Each load cell in our robots must feel the force along one line and nothing else. This link passes that force from the robot's post to the cell.

Distances run from the face of the cell's adapter, which has an M4 thread 8 mm deep. The post block has a 7.1 mm bore on the same line, from 2 mm to 38.5 mm. An M4 set screw enters it from the side, 34 mm from the face, to grip the link.

The link carries up to 270 N, pull or push. Meanwhile the block may shift 0.4 mm sideways or up and down, without turning, and the link should resist that as little as possible. Tightening must not damage it. We need 120 a year for dry indoor use.

Stiff along its length and soft across it means a long, thin waist. I turn it in 7075 aluminium, which pairs a low modulus with a yield near 500 MPa.

The waist is 1.6 mm thick over 28 mm, with 2 mm radii at its ends. At 270 N it carries 134 MPa. A 0.4 mm shift adds about 240 MPa, reckoned on the 24 mm straight part, so the sum stays below yield. With both ends held it buckles only at about 0.79 kN by Johnson's formula; Euler's would give 1.16 kN, but the waist is too stout for it and would yield first. A 0.1 mm shift costs about 2 N.

The far end is 7 mm in diameter and 6 mm long, centred under the set screw. The tip stops at 37 mm, 1.5 mm short of the bore's end. At the root, a 6 mm collar leaves 0.55 mm all round in the bore, more than the shift. Its 5 mm flats lie beside the M4 stud, so tightening torque never passes through the waist.

The part in build123d (millimetres):

```python
"""Flexure rod. Passes a cell the force along it; its long waist lets it give sideways and up and down."""

from build123d import *

LINK_L, LINK_STUD, LINK_RELIEF, LINK_END = 37, 7, (3, 2), (7.1, 6)  # flexure rod
LINK_COLLAR, LINK_FLATS = (6, 3), 5  # next to the stud, so that the spanner's torque never passes the waist
LINK_WAIST, LINK_WAIST_R = 1.6, 2  # a 0.4 mm shift bends it at about 240 MPa
LINK_PLAY = 0.1
LEAD_IN = 0.5
UP = (Align.CENTER, Align.CENTER, Align.MIN)
SIDES = (-1, 1)


def half_section(points):
    """The outline (radius, z) of a turned piece, ready to revolve about Z."""
    with BuildSketch(Plane.XZ) as section:
        with BuildLine():
            Polyline(*points, close=True)
        make_face()
    return section.sketch


def link_outline():
    """Before the waist and the thread's relief are cut; z = 0 lies on the adapter."""
    r, collar, end = (LINK_END[0] - LINK_PLAY) / 2, LINK_COLLAR[0] / 2, LINK_L - LINK_END[1]
    return [(1.5, -LINK_STUD), (2, 0.5 - LINK_STUD), (2, 0), (collar, 0), (collar, end), (r, end), (r, LINK_L)]


start, end = LINK_COLLAR[1], LINK_L - LINK_END[1]
with BuildPart() as rod:
    revolve(half_section([(0, -LINK_STUD), *link_outline(), (0, LINK_L)]), Axis.Z)
    chamfer(rod.edges().group_by(Axis.Z)[-1], LEAD_IN)
    with BuildSketch(Plane.XZ) as waist:
        with Locations((LINK_WAIST / 2, start)):
            Rectangle(LINK_END[0], end - start, align=(Align.MIN, Align.MIN))
        fillet(waist.vertices().group_by(Axis.X)[0], LINK_WAIST_R)
        with Locations((LINK_RELIEF[0] / 2, 0)):
            Rectangle(LINK_END[0], LINK_RELIEF[1], align=(Align.MIN, Align.MAX))
    revolve(axis=Axis.Z, mode=Mode.SUBTRACT)
    with Locations(*[(0, s * LINK_FLATS, 0) for s in SIDES]):
        Box(LINK_END[0], LINK_FLATS, start + LINK_WAIST_R, align=UP, mode=Mode.SUBTRACT)

result = rod.part
```
